- Drives a toothed belt from a 100 W servo motor; two such drives in each robot arm.
- Shaft: 8 mm, with a shoulder 5 mm from the motor's face and its end at 16 mm.
- Key in the shaft: 3 × 3 × 8 mm, round-ended, its middle 10.5 mm from the motor's face, its top 5.2 mm from the shaft's axis.
- Belt: HTD 3M, 6 mm wide. The drive's ratio and centre distance fix 28 teeth.
- The driven pulley guides the belt on the side away from the motor; this one must guide it on the motor's side.
- Torque 0.32 N m rated, 0.96 N m peak, in both directions; up to 7,000 rpm.
- It must not creep along the shaft.
- Quantity: 2,000 a year.

With 0.96 N m at a 13.4 mm pitch radius the belt pulls only 72 N, so 6061 is strong enough and keeps the motor's inertia low. The blank is turned, the teeth are milled, and the keyway is broached.

It is 9.5 mm long: a 1.5 mm flange and an 8 mm toothed face for the 6 mm belt. That fits the 11 mm of shaft beyond the shoulder. The flange, 30.4 mm across, is on the motor's side only.

The key carries the torque. At the shaft's surface that is 240 N on about 5 × 1.2 mm, or 40 MPa. An M3 set screw bears on the key and holds the pulley against the shoulder. Its hole opens in a tooth groove, and a 6 mm screw ends 0.5 mm under the groove's floor, clear of the belt.

CAD program (build123d, mm):

```python
"""Wrist motor pulley; z = 0 is the flange's end face, which lies on the shaft's shoulder 5 mm from the motor's face, and z points away from the motor."""

import math
from collections import namedtuple
from build123d import *

LEAD = 0.5  # lead-in chamfer of seats
PITCH = {2.5: 0.45, 3: 0.5, 4: 0.7, 5: 0.8, 6: 1, 8: 1.25, 10: 1.5, 12: 1.75}
Motor = namedtuple("Motor", "watts torque frame length flange pilot bolts shaft shaft_l key brake_l encoder_l grams seal", defaults=[None])
Key = namedtuple("Key", "width length middle")  # DIN 6885 A
SERVO_100 = Motor(100, 0.32, 40, 93, 6, 30, (46, 2, 4), 8, 16, Key(3, 8, 10.5), 24, 20, 700)
KEYWAY_DEEP = 0.46
Belt = namedtuple("Belt", "pitch length width small large")
BELTS = {1: Belt(5, 275, 12, 24, 36), 2: Belt(5, 360, 12, 24, 30), 3: Belt(5, 420, 12, 24, 26), 4: Belt(3, 225, 6, 28, 42), 5: Belt(3, 345, 6, 28, 28)}
Tooth = namedtuple("Tooth", "under_pitch depth root tip flank face back set_screw")  # HTD grooves, ISO 13050: root and tip radius, and the flanks' flare in degrees
HTD = {5: Tooth(0.57, 2.16, 1.56, 0.48, 6, 13, 1.6, (4, 6)), 3: Tooth(0.38, 1.28, 0.91, 0.27, 8, 8, 1.2, (3, 6))}
PULLEY_FLANGE = 1.5
PULLEY_RIM = 2.2
UNIT = {"X": Vector(1, 0, 0), "Y": Vector(0, 1, 0), "Z": Vector(0, 0, 1)}
CUTS = []  # the machined features of the piece that was built last, for its programs


def polar(r, degrees):
    return r * math.cos(math.radians(degrees)), r * math.sin(math.radians(degrees))


def plane(axis, level):
    """The plane square to an axis; its sketch coordinates are the other two axes, in their order."""
    return {"X": Plane.YZ.offset(level), "Y": Plane.XZ.offset(-level), "Z": Plane.XY.offset(level)}[axis]


def spot(way, level, u=0, v=0):
    """A place on a face that looks along way, such as "-Y"."""
    axis = way[1]
    return Location(Plane(plane(axis, level).from_local_coords((u, v)), UNIT["Y" if axis == "X" else "X"], UNIT[axis] * int(way[0] + "1")))


def outline(corners, inset=0.0):
    """A closed sketch through corners (u, v) or (u, v, radius), drawn inset further in."""
    points = [Vector(*c[:2]) for c in corners]
    hand = math.copysign(1, sum(a.cross(b).Z for a, b in zip(points, points[1:] + points[:1])))
    bends = []
    for k, p in enumerate(points):
        a, b = (p - points[k - 1]).normalized(), (points[(k + 1) % len(points)] - p).normalized()
        turn = math.atan2(a.cross(b).Z, a.dot(b))
        p += Vector(-(a + b).Y, (a + b).X) * (hand * inset / (1 + a.dot(b)))
        r = max(corners[k][2] - inset * math.copysign(1, turn * hand), min(corners[k][2], 1)) if len(corners[k]) > 2 else 0
        run = r * math.tan(abs(turn) / 2)
        bends.append((p - a * run, p + (b - a).normalized() * (r / math.cos(turn / 2) - r), p + b * run) if r else (p, p))
    edges = []
    for bend, following in zip(bends, bends[1:] + bends[:1]):
        if len(bend) == 3:
            edges.append(Edge.make_three_point_arc(*bend))
        if (following[0] - bend[-1]).length > 1e-6:
            edges.append(Edge.make_line(bend[-1], following[0]))
    return Wire(edges)


def oblong(u0, u1, v0, v1, r=0):
    return [(u, v, r) if r else (u, v) for u, v in ((u0, v0), (u1, v0), (u1, v1), (u0, v1))]


def prism(axis, a, b, sketch):
    """A sketch, or its corners, extruded along an axis from a to b."""
    wire = sketch if isinstance(sketch, Wire) else outline(sketch)
    return Solid.extrude(plane(axis, a) * Face(wire), UNIT[axis] * (b - a))


def spun(profile, at=Location()):
    """A solid of revolution about the z axis of at, from corners (radius, z)."""
    return Solid.revolve(Plane.XZ * Face(outline(profile)), 360, Axis.Z).moved(at)


def drum(axis, a, b, d, u=0, v=0, end=None):
    """A cylinder along an axis, or a cone that ends at the diameter end."""
    return spun([(0, a), (d / 2, a), ((end or d) / 2, b), (0, b)], spot("+" + axis, 0, u, v))


def cut(*solids):
    add(list(solids), mode=Mode.SUBTRACT)


def note(kind, **sizes):
    """Lists a machined feature, with the work as it is before."""
    CUTS.append(dict(kind=kind, work=BuildPart._get_context().part, **sizes))


def turn(profile):
    """The turned body of a piece, about its z axis."""
    note("turn", profile=profile)
    revolve(Plane.XZ * Face(outline(profile)), Axis.Z)


def point_of(d):
    return d / 2 / math.tan(math.radians(59))


def tap(places, m, depth, through=False, pitch=None, above=0):
    """Tapped holes; a blind one is drilled three pitches deeper."""
    pitch = pitch or PITCH[m]
    small = round(m - pitch, 1)
    note("tap", places=places, m=m, pitch=pitch, d=small, depth=depth, through=through, above=above)
    deep = depth + 3 * pitch
    tip = [(0, -depth)] if through else [(0, -deep - point_of(small)), (small / 2, -deep), (small / 2, -depth)]
    shape = spun([*tip, (m / 2, -depth), (m / 2, above), (0, above)])
    cut(*[shape.moved(p) for p in places])


def tip_radius(pitch, teeth):
    return round(teeth * pitch / math.tau - HTD[pitch].under_pitch, 2)


def pulley_height(pitch):
    return PULLEY_FLANGE + HTD[pitch].face


def tooth_line(pitch, teeth, grow=0.0):
    """A pulley's outline, anticlockwise, as arcs (start, middle, end) and lines (start, end): root, flank, tip, land, tip, flank. A groove lies on x."""
    t, r = HTD[pitch], tip_radius(pitch, teeth)
    root, along, across = Vector(r - t.depth + t.root, 0), Vector(*polar(1, t.flank)), Vector(*polar(1, t.flank + 90))
    foot = root + across * (t.root + t.tip)
    tip = foot + along * (math.sqrt((r - t.tip) ** 2 - foot.dot(across) ** 2) - foot.dot(along))
    out, hollow_r, round_r = tip.normalized(), t.root - grow, t.tip + grow
    rise = [root + across * hollow_r, tip - across * round_r, tip + (out - across).normalized() * round_r, tip + out * round_r]
    before = [Vector(p.X, -p.Y) for p in rise]
    fall = [p.rotate(Axis.Z, 360 / teeth) for p in before[::-1]]
    tooth = [(before[0], root - (hollow_r, 0), rise[0]), rise[:2], rise[1:], (rise[3], Vector(*polar(r + grow, 180 / teeth)), fall[0]), fall[:3], fall[2:]]
    return [[p.rotate(Axis.Z, 360 * k / teeth) for p in edge] for k in range(teeth) for edge in tooth]


def pulley(pitch, teeth, hole, boss=()):
    """A toothed pulley with one flange, at z = 0; the two pulleys of a belt have theirs on opposite sides. boss: the corners of one on its open side."""
    r, h = tip_radius(pitch, teeth), pulley_height(pitch)
    end = boss[-1][1] if boss else h
    turn([(hole / 2 + LEAD, 0), (r + PULLEY_RIM, 0), (r + PULLEY_RIM, h), *boss, (hole / 2 + LEAD, end), (hole / 2, end - LEAD), (hole / 2, LEAD)])
    note("teeth", at=spot("+Z", PULLEY_FLANGE), pitch=pitch, teeth=teeth)
    toothed = Wire([Edge.make_three_point_arc(*e) if len(e) == 3 else Edge.make_line(*e) for e in tooth_line(pitch, teeth)])
    cut(drum("Z", PULLEY_FLANGE, h, 4 * r) - prism("Z", PULLEY_FLANGE, h, toothed))


def set_screw_at(pitch, radius):
    return spot("+X", radius, 0, PULLEY_FLANGE + HTD[pitch].face / 2)


def keyway(width, to, length):
    note("keyway", w=width, to=to)
    cut(prism("Z", 0, length, oblong(0, to, -width / 2, width / 2)))


pitch = BELTS[4].pitch
teeth = BELTS[4].small
hole = SERVO_100.shaft
key = SERVO_100.key

r = tip_radius(pitch, teeth)
with BuildPart() as part:
    pulley(pitch, teeth, hole)
    tap([set_screw_at(pitch, r)], HTD[pitch].set_screw[0], r - hole / 2 + 1, through=True)
    keyway(key.width, round(hole / 2 + KEYWAY_DEEP * key.width, 1), pulley_height(pitch))

result = part.part
```
